Rear end piece of a 150 W servo motor, 30,000 a year. It holds the rear bearing and carries encoder, cover and lead duct. Distances (mm) run forward from its rear face; x, y from the axis.

- Frame: joint at 8, bore 36, outline 40 square; corners at 45° and 225° hollowed to 3.6 radius about points at radius 23.
- Bearing: 15 x 5, from 3.5 to 8.5, with 0.8 behind it for a wave washer. 36 N radial, 28 N axial.
- Encoder spigot: 10.94 across, 1.8 long.
- Potted winding: diameters 21.2 to 33.6, from 6.9 onward.
- M3 bolts, heads sunk: radius 22, 135° and 315°.
- M2 screws: radius 15.6, 91° and 271°; radius 10.3, 56° and 236°; (15.8, 8.6).
- M2.5 screws in 4 mm sleeves, open to the weather: (8.4, -16.2), (-7.6, 16.2).
- M3 earth screw: (15.2, -9.4).
- Lead bush: 2.8 x 8.8 slot, centred at (16.3, -0.5).

So many bosses round one bearing suit a die casting in A380; at this volume the die pays. Spigot, bearing seat and the 11 mm encoder hole are turned in one chucking, which keeps them concentric.

The bearing sits in a 19 mm hub that stands inside the winding's bore. Round it a pocket leaves a 3 mm web. Its walls have 3° of draft, the outside 1°.

Bosses behind the tapped holes end at 6.4 mm, 0.5 mm short of the winding. The M2 and M2.5 threads are 4.7 mm deep and stay blind, so water that follows a cover screw gets no further. Recesses of 4.2 mm, 0.5 mm deep, take the sleeves' ends and place the cover.

The bolt heads sink 3.2 mm into the solid corners. The lead slot is cut 5.5 mm deep, past the web, so that the leads can swing into the pocket.

CAD program (CadQuery, mm):

```python
"""Rear bracket."""

from math import cos, radians, sin, tan
import cadquery as cq

SQUARE, CORNER_R = 40, 3.5
FLUTE_R, FLUTE_EDGE_R = 3.6, 1.2  # room for the head of an M4 cap screw, and for its key
MOUNT_PCD = 46
BRACKET_L = 8
REAR_L = 32
Z_BRACKET = REAR_L
LEAD_IN = 0.3
STOCK, CAST_DRAFT, CORE_DRAFT, WEB_T = 0.5, 1, 3, 3
SPIGOT_D, SPIGOT_BORE, SPIGOT_H = 35.98, 34.4, 1.5  # the spigot centres in the frame's bore
BOLT_PCD = 44
BOLT_ANGLES = (135, 315)
BOLT_HOLE = 3.4
BOLT_SINK_D = 6
BOLT_SINK = 3.2
BRACKET_HUB_D, BRACKET_HOLE, BOSS_D, BOSS_TOP = 19, 11, 5, 6.4
M2_THREAD, M25_THREAD, EARTH_THREAD = 4.7, 4.7, 4.6  # the drills stay under the bosses' ends, for the cover's screws are open to the outside
EARTH_AT = (15.2, -9.4)
REAR_BEARING = (6, 15, 5, 8.9)
Z_REAR_BEARING = 35.5
WAVE_GAP = 0.8
LEAD_X = 16.3
LEAD_WAY = 5.5
BUSH_W = 2.8
HEAD_ANGLE = 146
POST_R = 15.6
POST_ANGLES = (-55, 125)
HOUSING_SCREW_R = 10.3
COVER_SCREWS = [(8.4, -16.2), (-7.6, 16.2)]
DOWEL_SEAT, DOWEL_DEPTH = 4.2, 0.5  # the sleeves' ends place the cover on the bracket
OUTLET_Y = -2
POWER_PITCH = 3
DUCT_SCREW = (15.8, 8.6)


def polar(r, angle):
    return r * cos(radians(angle)), r * sin(radians(angle))


def slope(length, angle):
    return length * tan(radians(angle))


BOLTS = [polar(BOLT_PCD / 2, a) for a in BOLT_ANGLES]
ENCODER_SCREWS = [polar(POST_R, HEAD_ANGLE + a) for a in POST_ANGLES]
HOUSING_SCREWS = [polar(HOUSING_SCREW_R, HEAD_ANGLE + a) for a in (90, 270)]
LEADS = [(LEAD_X, OUTLET_Y + (k - 1.5) * POWER_PITCH) for k in (1, 2, 3)]

hub = Z_REAR_BEARING + REAR_BEARING[2] - Z_BRACKET
floor = Z_REAR_BEARING - WAVE_GAP - Z_BRACKET


def turned(*points):
    """A (radius, z) outline revolved about z."""
    return cq.Workplane("XZ").polyline(points).close().revolve(360, (0, 0), (0, 1))


def body_outline(z):
    """The square with two round and two fluted corners."""
    half = SQUARE / 2
    axis = polar(MOUNT_PCD / 2, 45)[0]
    flute = axis - FLUTE_R
    edge = flute - FLUTE_EDGE_R
    s = cq.Workplane("XY", origin=(0, 0, z)).moveTo(-edge, -half)
    for k in (1, -1):
        s = (
            s.lineTo(k * (half - CORNER_R), -k * half)
            .tangentArcPoint((k * half, -k * (half - CORNER_R)), relative=False)
            .lineTo(k * half, k * edge)
            .tangentArcPoint((k * (half - FLUTE_EDGE_R), k * flute), relative=False)
            .lineTo(k * axis, k * flute)
            .tangentArcPoint((k * flute, k * axis), relative=False)
            .lineTo(k * flute, k * (half - FLUTE_EDGE_R))
            .tangentArcPoint((k * edge, k * half), relative=False)
        )
    return s.close()


def bracket_casting():
    """The rear bracket as it leaves the die; z = 0 is its finished rear face."""
    top, nose = BRACKET_L + STOCK, BRACKET_L + SPIGOT_H + STOCK
    p = body_outline(top).extrude(-(top + STOCK), taper=CAST_DRAFT)
    p = p.union(turned((0, top), (SPIGOT_D / 2 + STOCK + 0.1, top), (SPIGOT_D / 2 + STOCK, nose), (0, nose)))
    # Pocket round the bearing hub, with a boss under each tapped hole
    p = p.cut(turned(
        (0, nose),
        (SPIGOT_BORE / 2, nose),
        (SPIGOT_BORE / 2 - slope(nose - WEB_T, CORE_DRAFT), WEB_T),
        (BRACKET_HUB_D / 2 + slope(hub - WEB_T, CORE_DRAFT), WEB_T),
        (BRACKET_HUB_D / 2, hub + STOCK),
        (0, hub + STOCK),
    ))
    boss = cq.Solid.makeCone(BOSS_D / 2 + slope(BOSS_TOP - WEB_T, CORE_DRAFT), BOSS_D / 2, BOSS_TOP - WEB_T)
    p = p.union(
        cq.Workplane("XY", origin=(0, 0, WEB_T))
        .pushPoints(ENCODER_SCREWS + HOUSING_SCREWS + COVER_SCREWS + [EARTH_AT, DUCT_SCREW])
        .eachpoint(lambda loc: boss.moved(loc), True)
    )
    p = p.edges(
        cq.selectors.BoxSelector((-SQUARE, -SQUARE, WEB_T - 0.01), (SQUARE, SQUARE, WEB_T + 0.01), boundingbox=True)
    ).fillet(0.6)
    # Cored bearing bore
    r, hole = REAR_BEARING[1] / 2 - STOCK, BRACKET_HOLE / 2 - STOCK
    return p.cut(turned(
        (0, -STOCK),
        (hole - 0.15, -STOCK),
        (hole + 0.1, floor + STOCK),
        (r - 0.2, floor + STOCK),
        (r + 0.15, hub + STOCK),
        (0, hub + STOCK),
    ))


def spigot_cut():
    """What the lathe takes from the joint face and from the spigot that rises from it."""
    r, end = SPIGOT_D / 2, BRACKET_L + SPIGOT_H
    return turned(
        (SQUARE, BRACKET_L),
        (r, BRACKET_L),
        (r, end - LEAD_IN),
        (r - LEAD_IN, end),
        (SPIGOT_BORE / 2 - 1, end),
        (SPIGOT_BORE / 2 - 1, end + 1),
        (SQUARE, end + 1),
    )


def bracket_bore():
    """(radius, z) of the rear bearing's seat and the encoder's register, from the front."""
    r, hole = REAR_BEARING[1] / 2, BRACKET_HOLE / 2
    return [(r + LEAD_IN, hub), (r, hub - LEAD_IN), (r, floor), (hole, floor), (hole, LEAD_IN), (hole + LEAD_IN, 0)]


result = (
    bracket_casting()
    .cut(spigot_cut())
    .cut(turned(
        (0, hub + 1),
        (BRACKET_HUB_D / 2 + 1, hub + 1),
        (BRACKET_HUB_D / 2 + 1, hub),
        *bracket_bore(),
        (SQUARE, 0),
        (SQUARE, -1),
        (0, -1),
    ))
    .copyWorkplane(cq.Workplane("XY"))
    .pushPoints(BOLTS).circle(BOLT_HOLE / 2).cutBlind(BRACKET_L + SPIGOT_H)
    .pushPoints(BOLTS).circle(BOLT_SINK_D / 2).cutBlind(BOLT_SINK)
    # M2
    .pushPoints(ENCODER_SCREWS + HOUSING_SCREWS + [DUCT_SCREW]).circle(2 / 2).cutBlind(M2_THREAD)
    # M2.5
    .pushPoints(COVER_SCREWS).circle(2.5 / 2).cutBlind(M25_THREAD)
    .pushPoints(COVER_SCREWS).circle(DOWEL_SEAT / 2).cutBlind(DOWEL_DEPTH)
    # M3
    .pushPoints([EARTH_AT]).circle(3 / 2).cutBlind(EARTH_THREAD)
    # way for the phase leads
    .pushPoints([LEADS[1]]).slot2D(LEADS[2][1] - LEADS[0][1] + BUSH_W, BUSH_W, 90).cutBlind(LEAD_WAY)
)
```
